- Carries all zoom lenses of a stereo microscope, so that they can be aligned on a bench before entering the head.
- Datum: the head's seating plane on its central axis.
- Two channels lean 6° left and right from a point 148 mm below. Each has fixed M15 x 0.5 lens cells centred at heights -49.5 and +8.1.
- Steel rods, 4 x 60 mm: two parallel to each channel, one 7.7 mm outward and 9.2 mm back, one 12 mm in front; two upright, 5.5 mm back and 7.5 mm in front of the centre. Lens carriers and yokes slide on them.
- Upright cam 21.5 mm back: 17 mm journal above, 5 mm below, held by a 9 mm clip.
- Two prism mounts on top, one over each upper lens cell, each held by two M2.5 screws 11.3 mm left and right of the channel.
- The carriers' inner centring screws need a 0.9 mm key from the front, which comes in across the centre line at 40° to straight back.
- Body: three M2.5 bosses at +5.5, 36.5 mm left, right and front, round a 61 mm hole.
- Springs press with 1.5 N.
- 3,000 a year.

Everything that must line up sits in one piece: two shelves joined by a wall. It is die-cast in A380, and the bores and seats are then machined. Black paint keeps stray light down.

The lower shelf is 54 mm across and drops through the body's 61 mm hole. The upper one spreads to three ears that rest on the bosses; three points can't rock.

The wall is 3.5 mm thick and stands only at the front. Sides and back stay open, so carriers and yokes slide in and the rods follow from above. Each rod passes a 4.00 mm hole in the upper shelf and presses into 3.98 mm in the lower, which fixes it without screws.

At the lens cells the shelves are 4.4 and 4.7 mm thick, enough thread for the lens cells to be screwed up and down for focus. Two holes in the wall are there for the key to the inner centring screws. The upper one clears it at 8 mm. The lower one is 10 mm: even with its carriers at their highest, at 3.6x, the key's axis crosses the wall's front face 3.9 mm from the hole's centre, so in an 8 mm hole a straight 0.9 mm key would foul the edge by at least 0.4 mm. At 10 mm it passes there with 0.4 mm to spare. The cam's clip lies in a slot under the lower shelf, open to the rear edge so that it can be pushed on.

The model, in build123d:

```python
"""Zoom frame."""

from functools import cache
from math import cos, radians, sin, sqrt
from build123d import *

CUT, KEEP = Mode.SUBTRACT, Mode.INTERSECT
UP = (0, 0, 1)
DOWN = (0, 0, -1)
BACK = (0, 1, 0)
SIDES = (1, -1)  # right, left
COARSE = {2: 0.4, 2.5: 0.45, 3: 0.5, 4: 0.7, 5: 0.8, 6: 1, 8: 1.25, 12: 1.75}
PIN_TIGHT = 0.02  # holes for bought dowels are reamed so much under size


def polar(r, angle, about=(0, 0)):
    return about[0] + r * cos(radians(angle)), about[1] + r * sin(radians(angle))


def spot(place, x=0, y=0, z=0):
    return tuple((place * Pos(x, y, z)).position)


def way(place, direction=UP):
    return tuple((place * Pos(direction)).position - place.position)


def facing(at, direction):
    return Plane(at, z_dir=direction).location


TIP_Z = -62
ZOOM_Y = 21.5
WORKING = 86
LEAN = 6
ZOOM = (0.75, 3.6)
LENSES = {"Front lens": (25, 12, 5.5), "Variator lens": (-9, 10, 3.8), "Compensator lens": (19, 10, 4.5), "Rear lens": (-23, 12, 5.5)}  # focal length, diameter, clear radius
LENS_T, LENS_N = 3, 1.62  # edge and mean index; a doublet is drawn as one glass
FRONT_S, REAR_S, PRISM_S, PRISM, PIVOT_T, GLASS_N = 99, 157, 163.4, 14, 39.2, 1.517  # GLASS_N: the prisms' refractive index
CELL_THREAD = 15
MOUNT_SCREW = 11.3
ROD_D = 4
MAIN_ROD = polar(12, 50)
FORK_ROD = (0, -12)
YOKE_ROD = 5.5
KEY_ROD = -7.5
SHELF_LOW, SHELF_HIGH, FRAME_R, FRAME_WALL, EAR_Z = (-53, -48), (3.3, 8), 27, (-19.5, -16), 5.5
EARS = [polar(36.5, a) for a in (0, 180, 270)]
CAM_D = 17
CAM_STUB = 5
PIN_PLAY = 0.1
CLIP_SEAT = -52.2
DRIVE_X = -2.5
PRESSED = (-1, 1)
PORRO = 16
DRUM_H = 34
LID_T = 3
RING_STEPS = ((39, 34), (36.5, 40), (34.5, 46.5))
STOP_FACE = -15.5
IMAGE = PRISM_S - REAR_S + PRISM / 2 + PIVOT_T + DRUM_H + LID_T + RING_STEPS[2][1] + STOP_FACE + (1.707 * PRISM + 4 * PORRO) / GLASS_N


def lens_form(focal, clear):
    """The sag of both faces that gives this focal length, and the gap between the principal planes."""
    radius = 2 * (LENS_N - 1) * focal
    for _ in range(6):
        sag = radius * (1 - sqrt(1 - (clear / radius) ** 2))
        bend = (LENS_N - 1) * (LENS_T + 2 * sag) / (LENS_N * radius)
        radius = (LENS_N - 1) * focal * (2 - bend)
    return sag, LENS_T + 2 * sag - 2 * focal * bend


def zoom_groups(power):
    """Where the middles of variator and compensator stand, measured from the object along a channel, to give this power with the image on the field stop."""
    (f1, h1), (f2, h2), (f3, h3), (f4, h4) = [(focal, lens_form(focal, clear)[1]) for focal, _, clear in LENSES.values()]
    near, far = FRONT_S - h1 / 2, IMAGE - h4 / 2
    first, last = 1 / (1 / f1 - 1 / near), 1 / (1 / far - 1 / f4)
    k, span = power * near * last / (first * far), REAR_S - FRONT_S - h1 / 2 - h2 - h3 - h4 / 2 + last - first
    gap = (span + sqrt(span**2 - 4 * (span * (f2 + f3) + (k - 1) ** 2 * f2 * f3 / k))) / 2
    variator = FRONT_S + (h1 + h2) / 2 + first - ((k - 1) * gap + span) / (k - 1 - k * gap / f2)
    return variator, variator + gap + (h2 + h3) / 2


def yoke_z(group, power):
    """The yoke's height, with the carriers' pins on the side of its slots that the springs press them to."""
    return TIP_Z - WORKING + zoom_groups(power)[group] * cos(radians(LEAN)) - DRIVE_X * sin(radians(LEAN)) - PRESSED[group] * PIN_PLAY / 2


def channel(side):
    return Pos(0, 0, TIP_Z - WORKING) * Rot(0, side * LEAN, 0)


def boss(d, start, end, at=((0, 0),), taper=0, mode=Mode.ADD, on=Plane.XY):
    """Round bosses or holes, d across at start."""
    with BuildSketch(on.offset(start)) as rounds:
        with Locations(*at):
            Circle(d / 2)
    extrude(rounds.sketch, end - start, taper=taper, mode=mode)


def section(points, plane, start, end, mode=Mode.ADD):
    """Extrudes a polygon square to its plane."""
    with BuildSketch(plane.offset(start)) as outline:
        Polygon(*points, align=None)
    extrude(outline.sketch, end - start, dir=plane.z_dir, mode=mode)


def drilled(at, along, d, depth, **more):
    return dict(at=tuple(at), along=tuple(along), d=d, depth=depth, **more)


def reamed(at, along, d, depth):
    return drilled(at, along, round(d - 0.2, 1), depth, ream=d)


def tapped(at, along, size, length, pitch=None):
    pitch = pitch or COARSE[size]
    return drilled(at, along, round(size - pitch, 2), length + 2 * pitch, tap=size, tap_depth=length, pitch=pitch)


def drill(holes):
    """Holes end in the drill's point; threads are plain at their major diameter."""
    for hole in holes:
        d, depth = hole.get("ream", hole["d"]), hole["depth"]
        with Locations(facing(hole["at"], hole["along"])):
            Cylinder(d / 2, depth, align=(Align.CENTER, Align.CENTER, Align.MIN), mode=CUT)
            if "tap" in hole:
                Cylinder(hole["tap"] / 2, hole["tap_depth"], align=(Align.CENTER, Align.CENTER, Align.MIN), mode=CUT)
            if "countersink" in hole:
                Cone(hole["countersink"] / 2, 0, hole["countersink"] / 2, align=(Align.CENTER, Align.CENTER, Align.MIN), mode=CUT)
            with Locations((0, 0, depth)):
                Cone(hole["d"] / 2, 0, 0.3 * hole["d"], align=(Align.CENTER, Align.CENTER, Align.MIN), mode=CUT)


def on_shelf(side, x, y, z):
    """Where the channel's line through x, y passes the height z."""
    lean = radians(LEAN)
    return spot(channel(side), side * x, y, (z - TIP_Z + WORKING + x * sin(lean)) / cos(lean))


MOUNTS = [Pos(on_shelf(s, 0, 0, SHELF_HIGH[1])) * Rot(0, 0, 90 - 90 * s) for s in SIDES]
FRAME_ENDS = (SHELF_HIGH[1] + 1, DOWN, ROD_D), (SHELF_LOW[0] - 1, UP, ROD_D - PIN_TIGHT)  # the rods pass the upper shelf and press into the lower
FRAME_HOLES = [
    *[reamed(on_shelf(s, *at, z), way(channel(s), to), rod, 9) for z, to, rod in FRAME_ENDS for s in SIDES for at in (MAIN_ROD, FORK_ROD)],
    *[reamed((0, y, z), to, rod, 8) for z, to, rod in FRAME_ENDS for y in (YOKE_ROD, KEY_ROD)],
    *[tapped(on_shelf(s, 0, 0, z), way(channel(s), to), CELL_THREAD, 7.5, 0.5) for z, to, _ in FRAME_ENDS for s in SIDES],
    *[tapped(spot(mount, s * MOUNT_SCREW), DOWN, 2.5, 6) for mount in MOUNTS for s in SIDES],
    *[drilled((0, FRAME_WALL[0], z), BACK, d, 4.5) for z, d in ((yoke_z(0, ZOOM[1]), 10), (SHELF_HIGH[0] - 5.5, 8))],  # for the key of the inner centring screws, which passes the lower hole well off its centre
    reamed((0, ZOOM_Y, SHELF_HIGH[1]), DOWN, CAM_D, 7),
    reamed((0, ZOOM_Y, SHELF_LOW[1]), DOWN, CAM_STUB, 7),
    *[drilled((x, y, SHELF_HIGH[1]), DOWN, 2.9, 6) for x, y in EARS],
]
FRAME_WINDOW = (FRAME_WALL[1], SHELF_LOW[1]), (50, SHELF_LOW[1] - 1.2), (50, SHELF_HIGH[0] + 1.2), (FRAME_WALL[1], SHELF_HIGH[0])


@cache
def frame_casting():
    (low, _), (under, top), wall = SHELF_LOW, SHELF_HIGH, FRAME_WALL[0]
    with BuildPart() as frame:
        boss(2 * FRAME_R, low, under)
        with BuildSketch(Plane.XY.offset(under)) as shelf:
            Polygon((41, 0), (40.5, 4), (10, 34), (-10, 34), (-40.5, 4), (-41, 0), (-40.5, -4), (-5, -41.5), (5, -41.5), (40.5, -4), align=None)
        extrude(amount=top - under + 1)
        section([(wall, low + 0.3), (0, low), (42, low + 0.6), (42, top + 0.2), (0, top + 0.8), (-42, top + 0.2), (-42, under + 0.4), (wall, under)], Plane.YZ, -50, 50, KEEP)
        section(FRAME_WINDOW, Plane.YZ, -50, 50, CUT)
    return frame.part


with BuildPart() as frame:
    add(frame_casting())
    split(bisect_by=Plane.XY.offset(SHELF_HIGH[1]), keep=Keep.BOTTOM)
    boss(12, 0, EAR_Z, EARS, mode=CUT)
    with BuildSketch(Plane.XY.offset(CLIP_SEAT)):  # the clip's seat is open to the edge, where the clip slides in
        SlotCenterPoint((0, FRAME_R), (0, ZOOM_Y), 12)
    extrude(amount=SHELF_LOW[0] - CLIP_SEAT, mode=CUT)
    drill(FRAME_HOLES)

result = frame.part
```
